A drone's battery sits on this part, and its cargo box hangs beneath. Datum: centre of the underside, x forward and back, y across.

- Two 20 mm cross rails touch the underside at x = ±190. They take M4 bolts at y = ±90.
- Rail sockets, 25 mm across, rise past the underside beyond y = ±124.5, from x = ±177.5 to ±202.5. Leg clamps begin at y = ±144.5.
- Battery: 11 kg, 270 by 180 mm, slid in along y. Its two guides have 4.1 mm holes at x = ±159.5, y = 0 and ±78.
- Box: 300 mm long, 280 mm wide outside, open at the top, its edge 3 mm below the underside. Its side walls have 4.1 mm holes at x = 0 and ±90, 16 mm below the underside. This part closes it.
- Box and goods: up to 10 kg. Landings reach 3 g.
- 100 a year, outdoors.

One sheet can be the battery's floor, the box's lid and the beam between the rails. I cut it from 2 mm 5052 by laser, fold two flanges and anodise it.

The flanges point down, 26 mm deep and 280 mm apart inside. They lap over the box's walls, where six rivets hold it, and leave the top flat, so the pack slides in over the edge.

They also make it a beam. The pack bears on the middle 270 mm, and the box hangs from its rivets at x = 0 and ±90. Between rails 380 mm apart, their 21 kg at 3 g gives 39 N m, and about 50 MPa at the flanges' lower edges, with the rivet holes taken off. A flat 2 mm sheet would see about 205 MPa and sag.

The flanges stop at x = ±175, short of the rail sockets. From there a flat tongue, 244 mm wide and 404 mm long overall, passes between the sockets with 2.5 mm to spare on each side. It rests on the rails, where four M4 bolts hold it. Over its last 15 mm the flat sheet carries about 28 MPa.

The part in FreeCAD (millimetres):

```python
"""Tray. The battery's floor and the box's lid; z = 0 is its underside."""

import FreeCAD as App
import Part
from FreeCAD import Vector

CLEAR = {3: 3.4, 4: 4.5, 5: 5.5, 6: 6.6}  # ISO 273 clearance holes
RIVET_HOLE = 4.1
HOOP_X = 190
SKID_D = 20
TRAY_RAIL_Z = 367
TRAY_T, TRAY_L, TRAY_FLANGE, TRAY_FLANGE_L, TRAY_TONGUE, TRAY_SCREW_Y = 2, 404, 26, 350, 244, 90
TRAY_Z = TRAY_RAIL_Z + SKID_D / 2
BOX_W = 280
LID_RIVETS = (-90, 0, 90)
LID_RIVET_Z = 361
BATTERY_SIZE = (270, 180, 124)
GUIDE_PLAY = 0.5
GUIDE_RIVET = (24, 78)


def signs(count=2):
    return [(a, b) for a in (-1, 1) for b in (-1, 1)] if count == 2 else (-1, 1)


def rounded_block(width, top, radius):
    """A block from the flanges' rims up to top, its two long upper edges rounded."""
    block = Part.makeBox(TRAY_FLANGE_L, width, top + TRAY_FLANGE,
                         Vector(-TRAY_FLANGE_L / 2, -width / 2, -TRAY_FLANGE))
    edges = [e for e in block.Edges
             if abs(e.Length - TRAY_FLANGE_L) < 1e-6 and abs(e.CenterOfMass.z - top) < 1e-6]
    return block.makeFillet(radius, edges)


GUIDE_X = BATTERY_SIZE[0] / 2 + GUIDE_PLAY
TRAY_BOLTS = [(a * HOOP_X, b * TRAY_SCREW_Y) for a, b in signs()]
GUIDE_RIVETS = [(a * (GUIDE_X + GUIDE_RIVET[0]), b * GUIDE_RIVET[1]) for a in signs(1) for b in (-1, 0, 1)]

# bent sheet with its two flanges
channel = rounded_block(BOX_W + 2 * TRAY_T, TRAY_T, 2 * TRAY_T).cut(rounded_block(BOX_W, 0, TRAY_T))

# floor with its tongues
floor = Part.makeBox(TRAY_L, TRAY_TONGUE, TRAY_T, Vector(-TRAY_L / 2, -TRAY_TONGUE / 2, 0))
floor = floor.makeFillet(10, [e for e in floor.Edges if abs(e.Length - TRAY_T) < 1e-6])

tray = channel.fuse(floor).removeSplitter()

holes = []
for d, places in ((CLEAR[4], TRAY_BOLTS), (RIVET_HOLE, GUIDE_RIVETS)):
    for x, y in places:
        holes.append(Part.makeCylinder(d / 2, TRAY_T + 2, Vector(x, y, -1)))
for x in LID_RIVETS:
    holes.append(Part.makeCylinder(RIVET_HOLE / 2, BOX_W + 20,
                                   Vector(x, -BOX_W / 2 - 10, LID_RIVET_Z - TRAY_Z), Vector(0, 1, 0)))

result = tray.cut(holes)
Part.show(result)
```
